Along the right side of a toy car's chin runs a strip in a contrasting colour, which has to match the strip on the left and stay on when a child picks at it. The flank, in ABS, is flat there. Taking the fixing point as datum, the body offers a recess 8.5 mm across and 2.5 deep with a pilot for a 2.6 x 8 mm screw in its floor, and a 3.2 mm hole through the 1.6 mm wall, 26.5 mm further back and 0.2 higher. A step in the body stands 5 mm proud, 5.8 mm above the datum, and the chin's edge, rounded to 1.2 mm, is 5.2 mm below it.

A separate moulding gives the second colour without masking and painting. I make it in ABS, 2 mm thick and about 50 mm long. Its 9.2 mm height fits between the step and the chin's edge. The lower edge reaches 0.7 mm over the rounding, which leaves a slit of up to 0.3 mm where a fingernail may start.

One screw holds the front, and a 3 mm peg in the rear hole stops the strip from turning. A 2 mm plate is too thin to sink a screw head in. The plate therefore dips into the body's recess as a cup, 3.2 mm deep with a 1.3 mm floor, and the head lies below the surface where a fingernail can't start it. The screw then has 6.7 mm in the body.

With the screw and the peg alone, nothing holds the rear down. The strip runs on for 38 mm behind the cup, and a pull of about 3 N at its tip bends it far enough to lift the peg, 1.6 mm long, out of its hole. I therefore have the rear 20 mm, peg included, fixed to the flank with ABS solvent cement when the strip is screwed on, and pressed down until the cement grips. The strip then can't be taken off whole, but unlike the left one it covers no screw that closes the body.

The edges lean by 5 degrees, which frees the strip from the mould. A shallow dimple near the rear imitates a rivet.

The model, in CadQuery:

```python
"""Right side trim, drawn with the body level, which stands 5 degrees nose-up on its wheels: x is the car's left, y runs to the tail, z is up, and the origin is the middle of the rear axle.
The fixing point lies on the flank at (-31, -206.5, -1.2). The rear 20 mm, peg included, is fixed to the flank with ABS solvent cement."""

import math
import cadquery as cq

WALL = 1.6
SKIN_DRAFT = 2
CLEAR = 2.9
WELL = 5.6  # takes the head and a PH1 driver
TUBE = 8.2
HEAD_HALF = 31
TRIM_T, CUP_DEEP, CUP_FLOOR, PEG_D = 2, 3.2, 1.3, 3
DIMPLE_D, DIMPLE_DEEP, TRIM_DIMPLE = 3.6, 0.5, (-182.5, -1)  # mock rivets
SIDE_TRIM = ([(-176, -6), (-164.5, 3.2), (-215, 3.2), (-214.2, -6)], HEAD_HALF, (-206.5, -1.2), (-180, -1))


def peg(at, d, start, end, angle=SKIN_DRAFT):
    """A round boss or core pin along x, d across at start, narrowing toward end (widening if the angle is negative)."""
    end_radius = d / 2 - abs(end - start) * math.tan(math.radians(angle))
    return (
        cq.Workplane("XY", origin=(0, *at))
        .polyline([(start, 0), (start, d / 2), (end, end_radius), (end, 0)])
        .close()
        .revolve(360, (0, 0), (1, 0))
    )


def trim(form, hand, *dimples):
    points, x, screw, locator = form
    outline = cq.Sketch().polygon(points + points[:1]).vertices().fillet(0.5)
    plate = (
        cq.Workplane("YZ", origin=(x, 0, 0))
        .placeSketch(outline)
        .extrude(TRIM_T, taper=5)
        .union(peg(screw, TUBE, x + 0.5, x + TRIM_T - CUP_DEEP - CUP_FLOOR))
        .union(peg(locator, PEG_D, x + 0.5, x - WALL))
        .cut(peg(screw, WELL - 0.2, x + TRIM_T - CUP_DEEP, x + TRIM_T + 1, -SKIN_DRAFT))
        .cut(peg(screw, CLEAR, x - 4, x, 0))
    )
    for at in dimples:
        plate = plate.cut(peg(at, DIMPLE_D, x + TRIM_T - DIMPLE_DEEP, x + TRIM_T + 1, -20))
    return plate.mirror("YZ") if hand < 0 else plate


result = trim(SIDE_TRIM, -1, TRIM_DIMPLE)
```
